- Middle tube of a two-stage zoom lens: turns 109° while it moves 23 mm out.
- Datum, mm: lens axis; z from the camera's back, lens home.
- Outside: fixed bore 38 with three left-hand ribs, lead 76, crests 1.2 wide on diameter 35.1, flanks 45°. At z 14.2 they pass 300°, 187° and 74°.
- Drive: pinion, 14 teeth, module 0.4, at radius 21.2, −45°. The motor's clutch limits the ring's torque to 153 N mm.
- Inside: a barrel 30.2 across must move 23 further. Its flange, 31.8 across, has right-hand notches for the same rib form and lead, passing 83°, 203° and 323° at z 16.9.
- A non-turning key unit travels along: faces at z 10.1 and 11.5, neck 28.5 across.
- Front: cap and lip seal, 33.2 across, from z 42.3.
- Round the tube: a fixed lip seal, bore 34.5, its rear face at z 39.4. The flange must stay behind it when the lens is out.
- Cover lock: with the lens home, the gear's rear face at z 12.2 holds down the foot of a sprung pawl, 1.8 wide, which reaches in to radius 18 at 47°.
- No unscrewing cores. 200,000 a year.

The threads must come out of straight cores, which decides the ribs. Each inner rib is 22 mm high and turns through 104°. With the starts 120° apart, no rib covers another, so one core forms their front sides and one their rear sides.

The tube is 35 mm outside, 32 mm inside at its narrowest and 34.4 mm long. PBT-GF30 keeps this wall of 0.8 to 1.5 mm stiff and hardly swells with moisture.

At the rear a 6 mm flange fills the fixed bore with 0.12 mm to spare, and its notches run on the fixed ribs with 0.05 mm a side. Over the 127° round the pinion's way the flange is left off, and the gear stands there, 2.5 mm high. A radius of 21.2 mm calls for 92 teeth, but only the 113° that pass the pinion are toothed. At the clutch's limit they carry 153/18.4 = 8.3 N.

Three inner lugs, 1.2 mm thick, run between the key unit's faces with 0.1 mm on each side.

CAD program (CadQuery, mm):

```python
"""Helicoid ring."""

import math
import cadquery as cq

RIB = 1.2
LEAD, STAGE, FLANGE_H, MODULE, BACKLASH = 76, 23, 6, 0.4, 0.1  # three-start helicoids, greased
THREAD_Z, THREAD_L, THREAD_W, FLANK, THREAD_PLAY = 4, 22, 1.1, 45, 0.05  # a rib's start above the rear face of the flange that runs on it, its height, its width at the tube's radius (the crest, 0.05 further out, is 1.2) and flank angle; play a side
FIXED_STARTS, RING_STARTS = (300, 187, 74), (83, 203, 323)  # the pinion lies in the cylinder's widest gap
ZOOM_TURN = 360 * STAGE / LEAD
FIXED_BORE = 19
RING_Z, RING_TOP, RING_R, RING_BORE, TEETH_Z, TEETH_H, SEAL_Z, SEAL_R = 10.2, 44.6, 17.5, 16, 12.2, 2.5, 42.3, 16.6
BARREL_Z = 12.9
BARREL_R = 15.1
RING_TEETH = 92
PINION_ANGLE = -45


def polar(r, angle):
    return r * math.cos(math.radians(angle)), r * math.sin(math.radians(angle))


def rod(z, r, length, draft, way=1):
    """A round that narrows by its draft along its way, up (1) or down (-1)."""
    end = r - length * math.tan(math.radians(draft))
    return cq.Workplane(obj=cq.Solid.makeCone(r, end, length, cq.Vector(0, 0, z), cq.Vector(0, 0, way)))


def sector(r0, r1, start, width, z):
    inner, outer = ([polar(r, start + width * f) for f in (0, 0.5, 1)] for r in (r0, r1))
    return (
        cq.Workplane("XY", origin=(0, 0, z))
        .moveTo(*inner[0])
        .lineTo(*outer[0])
        .threePointArc(outer[1], outer[2])
        .lineTo(*inner[2])
        .threePointArc(inner[1], inner[0])
        .close()
    )


def fan(r0, r1, start, width, z0, z1):
    return sector(r0, r1, start, width, z0).extrude(z1 - z0)


def thread(r, starts, z, hand, z0, z1, play=0):
    """The ribs of a helicoid round a tube of radius r, which pass their start angles at height z; with play, their notches. hand is 1 for right and -1 for left."""
    side = [(x, THREAD_W / 2 + play + (x - r) * math.tan(math.radians(FLANK))) for x in ((r - 0.3, r + 2.5) if play else (r + THREAD_PLAY, r + 1.9))]
    rib = (
        cq.Workplane("XY", origin=(0, 0, z0))
        .polyline([(x, -y) for x, y in side] + [(x, y) for x, y in side[::-1]])
        .close()
        .twistExtrude(z1 - z0, hand * 360 * (z1 - z0) / LEAD)
    )
    return [rib.rotate((0, 0, 0), (0, 0, 1), start + hand * 360 * (z0 - z) / LEAD) for start in starts]


def ribs(r, starts, z, hand):
    z0, z1, end = z + THREAD_Z, z + THREAD_Z + THREAD_L, 3.6  # their ends are cut short, so that none lies over the next
    return [
        rib.intersect(fan(r, r + 3, start - hand * end, hand * (360 * THREAD_L / LEAD + 2 * end), z0, z1))
        for rib, start in zip(thread(r, starts, z0, hand, z0, z1), starts)
    ]


def flange(r, outer, starts, z, hand):
    """The notched flange of a tube, which runs on the ribs."""
    solid = cq.Workplane("XY", origin=(0, 0, z)).circle(outer).circle(r - 0.2).extrude(FLANGE_H)
    for notch in thread(r, starts, z + THREAD_Z, hand, z - 1, z + FLANGE_H + 1, THREAD_PLAY):
        solid = solid.cut(notch)
    return solid


def gear(teeth, z, width):
    """Involute teeth of 20 degrees; one points along x."""
    pitch = MODULE * teeth / 2
    base, root, tip = pitch * math.cos(math.radians(20)), pitch - 1.25 * MODULE, pitch + MODULE

    def roll(r):
        a = math.acos(base / r)
        return math.tan(a) - a

    def at(k, r, side):
        half = math.degrees((math.pi * MODULE - BACKLASH) / 4 / pitch + roll(pitch) - roll(r))
        return polar(r, 360 * k / teeth + side * half)

    profile = cq.Workplane("XY", origin=(0, 0, z)).moveTo(*at(0, root, -1))
    for k in range(teeth):
        profile = (
            profile.threePointArc(at(k, pitch, -1), at(k, tip, -1))
            .lineTo(*at(k, tip, 1))
            .threePointArc(at(k, pitch, 1), at(k, root, 1))
            .lineTo(*at(k + 1, root, -1))
        )
    return profile.close().extrude(width)


def under_thread(starts, z, hand):
    """What lies behind a helicoid's ribs: the rear core forms it."""
    solid = cq.Workplane("XY").box(60, 60, z, centered=(True, True, False))
    for start, following in zip(starts, starts[1:] + starts[:1]):
        ramp = sector(4, 26, start, hand * 140, z).twistExtrude(THREAD_L, hand * 360 * THREAD_L / LEAD)
        solid = solid.union(ramp.intersect(fan(3, 27, start - hand * 4.4, hand * (hand * (following - start) % 360), z, 60)))
    return solid


def helicoid_bore(r, behind, z0, z1):
    """A bore that opens toward each end from its ribs: the front core reaches back to z0, the rear one up to z1."""
    return rod(z1, r, 40, -0.75, -1).intersect(behind), rod(z0, r, 40, -0.75).cut(behind)


def behind_ring_ribs():
    solid = under_thread(RING_STARTS, BARREL_Z + THREAD_Z, 1)
    for start in RING_STARTS:
        solid = solid.cut(fan(3, 27, start - 11.3, 7.1, RING_Z + RIB / 2, 60))
    return solid


def past_pinion(more):
    """The part of the ring that passes the pinion, and so many degrees more at each end."""
    return fan(RING_R - 0.5, 60, PINION_ANGLE - more, ZOOM_TURN + 2 * more, 0, 30)


teeth = (
    gear(RING_TEETH, TEETH_Z, TEETH_H)
    .rotate((0, 0, 0), (0, 0, 1), PINION_ANGLE)
    .intersect(past_pinion(2.2))
    .intersect(flange(RING_R, FIXED_BORE, FIXED_STARTS, RING_Z, -1))
)
ring = (
    cq.Workplane("XY", origin=(0, 0, RING_Z))
    .circle(RING_R)
    .extrude(RING_TOP - RING_Z)
    .union(flange(RING_R, FIXED_BORE - 0.12, FIXED_STARTS, RING_Z, -1).cut(past_pinion(9)))
    .union(teeth)
)
for core in helicoid_bore(RING_BORE, behind_ring_ribs(), RING_Z, BARREL_Z + THREAD_Z + THREAD_L + 0.5):
    ring = ring.cut(core)
ring = ring.cut(rod(SEAL_Z, SEAL_R, 3, -1.5))
for rib in ribs(BARREL_R, RING_STARTS, BARREL_Z, 1):
    ring = ring.union(rib)
for start in RING_STARTS:
    ring = ring.union(fan(14.4, RING_BORE + 0.6, start - 10.9, 6.2, RING_Z, RING_Z + RIB))  # the key plate and key ring run on these lugs

result = ring
```
